Seal between a motor's side and the plastic hood over its power terminals. Datum: midway between the hood's two screws; the cable leaves toward −y.

- Hood rim: 33 mm wide, y from −20.5 to 7.5, outer corners R3.5, walls 1.8 thick. Its two back corners, beyond x = ±10.1 and y = −2.9, are solid ears for the screws, level with the rim. At the front a rubber grommet round the cable fills a 10.5 mm gap in the rim, flush with it.
- Hard seats under the ears, beyond x = ±10.5 and y = −2.5, hold the rim 2 mm off the motor.
- The motor's surface is partly cast, partly stacked painted sheets, with a joint across it.
- Standing inside: a board tongue, x 0.1 to 6.7, y 2.7 to 4.3; an earth pad, x −6.8 to −1.0, up to y = 3.7
- The tongue comes out through a notch in the casting, x −0.7 to 7.5, y −3.1 to 4.9
- The plastic ears should see little force
- IP54; about 105 °C
- 5,000 a year

The joint and the sheet edges make an uneven surface, so I want a soft, thick seal. Closed-cell EPDM sponge takes the temperature in a grade rated for 120 °C; many common grades stop at 100 °C or less. At 3 mm thick it is squeezed by a third in the 2 mm gap and can still follow a rim that lifts or dips.

A sponge squeezed that far presses with about 0.08 MPa. Over some 320 mm² that is about 25 N, which two screws and their ears carry without trouble. Solid rubber would push far harder for the same squeeze.

The frame follows the rim's outline and steps inside the screws, so no hole pierces the seal. It is 3 mm wide, more than the 1.8 mm wall, so a small error in laying it does no harm. At the back that still leaves 0.2 mm beside the board's tongue. The inner edge hangs up to 0.4 mm over the tongue's notch, but the hood's wall has metal under its full width. A steel-rule die cuts it from sheet.

The part in CadQuery (millimetres):

```python
"""Power gasket."""

import cadquery as cq

POWER_HOOD = (33, 28, 26)
HOOD_R = 3.5
HOOD_BACK = 7.5
HOOD_NOTCH = 2.9
HOOD_NOTCH_R = 1
GASKET_W = 3
GASKET_T = 3


def hood_outline(size, inset=0):
    width, length, _ = size
    return (
        cq.Workplane("XY")
        .center(0, HOOD_BACK - length / 2)
        .rect(width - 2 * inset, length - 2 * inset)
        .extrude(GASKET_T)
        .edges("|Z")
        .fillet(HOOD_R - inset)
    )


def hood_notches(size, more=0):
    """The two corners that are left open for the ears."""
    width, _, pitch = size
    inward = width / 2 - HOOD_NOTCH - more
    x = pitch / 2 + inward
    return (
        cq.Workplane("XY")
        .pushPoints([(x, inward), (-x, inward)])
        .rect(width, width)
        .extrude(GASKET_T)
        .edges("|Z")
        .fillet(HOOD_NOTCH_R + more)
    )


def hood_room(size, wall):
    return hood_outline(size, wall).cut(hood_notches(size, wall))


size = POWER_HOOD

result = (
    hood_outline(size)
    .cut(hood_room(size, GASKET_W))
    .cut(hood_notches(size))
)
```
